- Floor of a desktop CNC router: carries its 540 × 380 mm frame and the electronics inside. One a year.
- Datum: middle of the frame's front face; x right, y to the rear.
- Load: 18 kg machine, 4 kg work. Dry, dusty room. Bench spot 750 × 600 mm.
- The gantry, the feed motors and their cables overhang to x = −352 and +313. A stop box reaches 40 mm ahead of the frame; a 20 mm lipping is glued on in front.
- 3.5 mm screws, up to 13 mm deep, at (x, y):
  - frame: (−197, 32), (0, 32), (197, 32), (−16, 348), (62, 348), (−238, 90), (−238, 304), (238, 56), (238, 324)
  - supplies: (−236, 175.5), (−236, 325.5), (−97, 325.5), (48/118, 219/295)
  - controller: (−51/19, 169/249)
  - relays: (47/119, 100/166), (−80.5, 149.25/196.75)
  - breaker: (146, 245/261)
  - terminals: (−204/−46, 70), (195/233, 84), (148/238, 125)
- 3 mm screws for a cable chain: (−323.5/−313.5, 76).

The board has to be flat, hold 36 screws in the right places and reach under what overhangs the frame's sides. MDF does that cheaply. A router drills the pilots and cuts the outline in one clamping, so all positions share one datum.

It runs from x = −360 to 315, just past the overhanging parts on both sides, and from y = −20 to 380. The rear edge is flush with the frame. The 20 mm lipping brings the front to −40, level with the stop box.

The thickness is 16 mm: the deepest screws enter 13 mm and leave 3 mm below their tips, so none scratches the bench. Pilots are 2.5 mm for the 3.5 mm screws and 2.1 mm for the 3 mm ones, because MDF splits without them. They go right through, which needs no depth setting.

CAD program (FreeCAD, mm):

```python
"""Baseboard."""

import FreeCAD as App
import Part
from FreeCAD import Vector

UP, RIGHT, LEFT, REAR, FRONT = (Vector(*v) for v in ((0, 0, 1), (1, 0, 0), (-1, 0, 0), (0, 1, 0), (0, -1, 0)))
SIDES = (-1, 1)
WOOD_PILOT = {3: 2.1, 3.5: 2.5}
CELL = 20
BOARD_T, BOARD_LEFT, BOARD_RIGHT, BOARD_FRONT, LIPPING_W = 16, -360, 315, -40, 20
FRAME_W = 540
FRAME_D = 380
INNER = FRAME_W / 2 - CELL
BACK = FRAME_D - CELL
FOOT_HOLE = 12
FLOOR_BRACKETS = {"Front wall": [-197, 0, 197], "Rear wall": [-16, 62], "Left wall": [90, 304], "Right wall": [56, 324]}
LINK_ROOM = 20
END_HOLE = 16
Y_CHAIN_X = -318.5
Y_CHAIN_START = 92
BIG_SUPPLY_AT = (-166.5, 250.5)
BIG_SUPPLY = (115, 215, 50)
BIG_SUPPLY_HOLES = 150
SUPPLY_FEET = [(-1, -1), (-1, 1), (1, 1)]
SSR_AT = (-80.5, 173)
SSR_HOLES = 47.5
MEGA_AT = (-16, 209)
MEGA_EARS = (70, 80)
SMALL_SUPPLY_AT = (83, 257)
SMALL_EARS = (70, 76)
RELAYS_AT = (83, 133)
RELAY_EARS = (72, 66)
BREAKER_AT = (160, 253)
BREAKER_HOLES = [(-14, -8), (-14, 8)]
DIN_AT = (193, 125)
DIN_HOLES = 90
LONG_ROW_AT = (-125, 70)
LONG_POLES = 30
SHORT_ROW_AT = (214, 84)
SHORT_POLES = 6
POLE = 5


def grid(a, b):
    """Four points a by b apart, round the origin."""
    return [(i * a / 2, j * b / 2) for i in SIDES for j in SIDES]


def shifted(at, points):
    return [(at[0] + x, at[1] + y) for x, y in points]


def on_wall(wall, along, z):
    """A point on the inner face of a wall, and the way into the box."""
    return {"Front wall": (Vector(along, CELL, z), REAR), "Rear wall": (Vector(along, BACK, z), FRONT), "Left wall": (Vector(-INNER, along, z), RIGHT), "Right wall": (Vector(INNER, along, z), LEFT)}[wall]


FLOOR_SCREWS = [tuple(p + way * FOOT_HOLE)[:2] for wall, spots in FLOOR_BRACKETS.items() for p, way in (on_wall(wall, s, 0) for s in spots)]
SUPPLY_SCREWS = shifted(BIG_SUPPLY_AT, [(i * (BIG_SUPPLY[0] / 2 + FOOT_HOLE), j * BIG_SUPPLY_HOLES / 2) for i, j in SUPPLY_FEET])
UNIT_SCREWS = [*shifted(MEGA_AT, grid(*MEGA_EARS)), *shifted(SMALL_SUPPLY_AT, grid(*SMALL_EARS)), *shifted(RELAYS_AT, grid(*RELAY_EARS)), *shifted(BREAKER_AT, BREAKER_HOLES),
               *[(x + s * (poles * POLE / 2 + 4), y) for (x, y), poles in ((LONG_ROW_AT, LONG_POLES), (SHORT_ROW_AT, SHORT_POLES)) for s in SIDES]]
DIN_SCREWS = shifted(DIN_AT, [(s * DIN_HOLES / 2, 0) for s in SIDES])
SSR_SCREWS = shifted(SSR_AT, [(0, s * SSR_HOLES / 2) for s in SIDES])
END_SCREWS = [-LINK_ROOM / 4, LINK_ROOM / 4]
CHAIN_SCREWS = [(Y_CHAIN_X + s, Y_CHAIN_START - END_HOLE) for s in END_SCREWS]
BOARD_PILOTS = {WOOD_PILOT[3.5]: FLOOR_SCREWS + SUPPLY_SCREWS + UNIT_SCREWS + DIN_SCREWS + SSR_SCREWS, WOOD_PILOT[3]: CHAIN_SCREWS}


def at_z(z, points):
    return [Vector(*p, z) for p in points]


def pad(xs, ys, zs):
    return Part.makeBox(*(abs(b - a) for a, b in (xs, ys, zs)), Vector(min(xs), min(ys), min(zs)))


def bosses(points, way, d, length):
    return [Part.makeCylinder(d / 2, length, p, way) for p in points]


board = pad((BOARD_LEFT, BOARD_RIGHT), (BOARD_FRONT + LIPPING_W, FRAME_D), (0, BOARD_T))
for d, points in BOARD_PILOTS.items():
    board = board.cut(bosses(at_z(0, points), UP, d, BOARD_T))

result = board
Part.show(result)
```
